Two toothed belts in a robot arm each run over a small motor pulley with a rim on one side only. This part closes the other side after the endless belt has been slid on. The pulley's teeth measure 30.7 mm across, and the belt's back runs at 34.1 mm diameter. The pulley's end face has three M3 threads on a 20 mm circle. On one of the two motors, an 8 mm shaft sticks 2 mm out of that face; on the other the shaft ends below it. Motor speed reaches about 4,400 rpm. 200 a year.

The flange only has to stop a belt that wanders, so the side force is small and a thin disc will do. I laser-cut it from 1 mm S235 and zinc-plate it.

The 35 mm diameter stands just under half a millimetre above the belt's back, so the belt can't climb over it. A 9 mm hole in the middle clears the 8 mm shaft, and one disc therefore fits both motors. Three 3.4 mm holes on the 20 mm circle take M3 screws. Being removable is the point: the belt can be changed without pulling the pulley off its shaft.

The disc is round with evenly spaced holes, so it adds no imbalance worth correcting at 4,400 rpm.

CAD program (CadQuery, mm):

```python
"""Pulley flange."""

from math import cos, radians, sin
import cadquery as cq

CLEAR = {3: 3.4, 4: 4.5, 5: 5.5, 6: 6.6, 8: 9, 10: 11, 12: 13.5, 16: 18, 20: 22}


def polar(r, angle):
    return r * cos(radians(angle)), r * sin(radians(angle))


def circle_of(count, d, start=0):
    return [polar(d / 2, start + k * 360 / count) for k in range(count)]


PULLEY_SCREWS, PULLEY_FLANGE_T = circle_of(3, 20, 60), 1


flange = (
    cq.Workplane("XY")
    .circle(35 / 2)
    .circle(9 / 2)
    .pushPoints(PULLEY_SCREWS)
    .circle(CLEAR[3] / 2)
    .extrude(PULLEY_FLANGE_T)
)

result = flange
```
